- A slotted guard surrounds a diesel's fan and belt, but must stay clear of the engine, which shakes by 3 mm. This part keeps fingers out of the gap beside the crankshaft.
- Datum: crankshaft axis, on the timing case's front face. "Out" is toward the charger's side.
- M6 threads in that face: 92 out and 10 down; 108 out and 172 up.
- The guard's plate lies 10 behind the face. The edge of its cut-out is 138 out at shaft height, 190 out at 128 up, and 265 out at 235 up.
- The crank pulley's hub has radius 55. The pulleys start 10 in front.
- The charger's hub, radius 16, crosses this plane. It swings from 187 to 210 out, at 234 up.
- Another shield's lower edge runs from 61 out, 150 up, to 150 out, 235 up, then level.
- Load: a 50 N push toward the pulleys.
- 400 a year.

Bolted to the timing case, the shield shakes with the engine and can lap the guard's cut-out without touching it. It reaches 160 out at shaft height, 204 at 128 up and 268 at 235 up. That is 22, 14 and 3 past the cut-out's edge.

It is a flat plate of 3.42 DC01, laser-cut and powder coated. The far corner stands 160 out from the upper bolt and 62 above it, so 172 away. Even at 44 wide all the way, it would bend by 50 x 172³ / (3 x 210,000 x 147) = 2.7 mm. The pulleys are 6.6 away.

The inner edge is straight, 62 out, and so 7 clear of the crank hub. A notch in the top edge, 59 wide and 19 deep, follows the charger's hub through its swing with 2.5 to spare. As the notch is open at the top, the shield drops about 20 and slides out sideways with the charger's pulley in place.

The model, in CadQuery:

```python
"""Lower belt shield. The charger's hub swings in the notch in its top edge.

The origin is the crankshaft's axis on the timing case's face; out is -x, up is +y, and the pulleys lie toward +z.
"""

import math
import cadquery as cq

PLATE = 3.42
CLEAR = {4: 4.5, 5: 5.5, 6: 6.6, 8: 9, 10: 11, 12: 13.5}
CHARGER_AT = (-200, 235)
CHARGER_ARM = 80
CHARGER_SWING = (-9, 7)
CHARGER_PIVOT = (CHARGER_AT[0], CHARGER_AT[1] - CHARGER_ARM)
CHARGER_HUB_R = 16
SHIELD = [(-62, -73), (-62, 150), (-150, 234.5), (-268, 234.5), (-268, 190), (-212, 150), (-135, -73)]
SHIELD_BOLTS = [(-92, -10), (-108, 172)]


def polar(radius, degrees, at=(0, 0)):
    return at[0] + radius * math.cos(math.radians(degrees)), at[1] + radius * math.sin(math.radians(degrees))


plate = cq.Workplane("XY").polyline(SHIELD).close().extrude(PLATE).edges("|Z").fillet(2)

a, b = [polar(CHARGER_ARM, 90 + angle, CHARGER_PIVOT) for angle in CHARGER_SWING]
hub_slot = (
    cq.Workplane("XY")
    .center((a[0] + b[0]) / 2, (a[1] + b[1]) / 2)
    .slot2D(
        math.dist(a, b) + 2 * (CHARGER_HUB_R + 2.5),
        2 * (CHARGER_HUB_R + 2.5),
        math.degrees(math.atan2(b[1] - a[1], b[0] - a[0])),
    )
    .extrude(PLATE)
)

bolts = cq.Workplane("XY").pushPoints(SHIELD_BOLTS).circle(CLEAR[6] / 2).extrude(PLATE)

result = plate.cut(hub_slot).cut(bolts)
```
